- Collects current from the line side of a varistor disc and brings the disc's heat to a low-melting solder joint, which opens when the disc wears out.
- The disc is 34 mm square and 3.3 mm thick, silvered and solder-coated. An earth electrode, 30 mm square, lies on its other face, and its tab, 14 mm wide, runs out over one edge of the disc; 6.3 mm of surface must separate the two.
- The joint is a solder preform, 5 × 12 × 0.2 mm, at the disc's centre.
- Insulating paper, 0.25 mm thick with a 6.4 × 13.4 mm window, is glued round the joint.
- Once the joint melts, a plastic shield slides across 1 mm above the disc's face. A thick disc can take 0.2 mm of that.
- Quantity: 400,000 a year.

Heat must arrive at the joint quickly, so the electrode is copper, 0.3 mm thick, stamped and tinned.

- The joint sits on an embossed pad of exactly the preform's 5 × 12 mm. It rises 0.3 mm, so it stands 0.05 mm proud of the paper, which then can't hold the joint apart. Nothing wipes the molten solder off it: the shield passes above.
- Pad and sheet together are 0.6 mm high. The shield clears them by 0.4 mm, or 0.2 mm over the thickest disc.
- The pad's sides slope at 45°, which lets the sheet stretch without tearing. Its foot is 5.6 × 12.6 mm and fits the paper's window.
- The pad is hollow behind, so heat comes in through its rim. I accept that for a simple press tool.
- The plate is 28.5 × 30 mm. On three sides it leaves 2 mm of bare rim: 2 + 3.3 + 2 = 7.3 mm round the disc. Where the earth tab crosses the disc's edge, the same rim would leave only 2 + 3.3 = 5.3 mm, which misses the required 6.3 mm by 1 mm. So the plate's edge on the tab's side, parallel to the pad's long sides, is cut back by 1.5 mm, to 13.5 mm from the pad's centre: 3.5 + 3.3 = 6.8 mm, or 6.6 mm on the thinnest disc. In the soldering jig, this edge must face the tab. Four 3 mm holes vent the flux.
- The disc's silver and solder must stop at the cut edge too, or they bring the 5.3 mm back. I ask the disc's designer to end them, on this face, 3.5 mm from the disc's edge on the tab's side.

The part in CadQuery (millimetres):

```python
"""Pad electrode."""

import cadquery as cq

ELECTRODE, ELECTRODE_T, ELECTRODE_R, FLUX_HOLE, FLUX_PITCH = 30, 0.3, 3, 3, 19
PAD = (5, 12)
PAD_H = 0.3
TAB_CUT = 1.5  # off the plate's edge at -x, where the earth tab crosses the disc's edge


def electrode_plate():
    return (
        cq.Workplane("XY")
        .box(ELECTRODE - TAB_CUT, ELECTRODE, ELECTRODE_T, centered=(True, True, False))
        .translate((TAB_CUT / 2, 0, 0))
        .edges("|Z")
        .fillet(ELECTRODE_R)
        .faces(">Z")
        .workplane()
        .rarray(FLUX_PITCH, FLUX_PITCH, 2, 2)
        .hole(FLUX_HOLE)
    )


# Its embossed pad carries the thermal joint
foot = [side + 2 * PAD_H for side in PAD]
pad = cq.Workplane("XY").rect(*foot).extrude(PAD_H, taper=45)
electrode = electrode_plate().union(pad.translate((0, 0, ELECTRODE_T))).cut(pad)

result = electrode
```
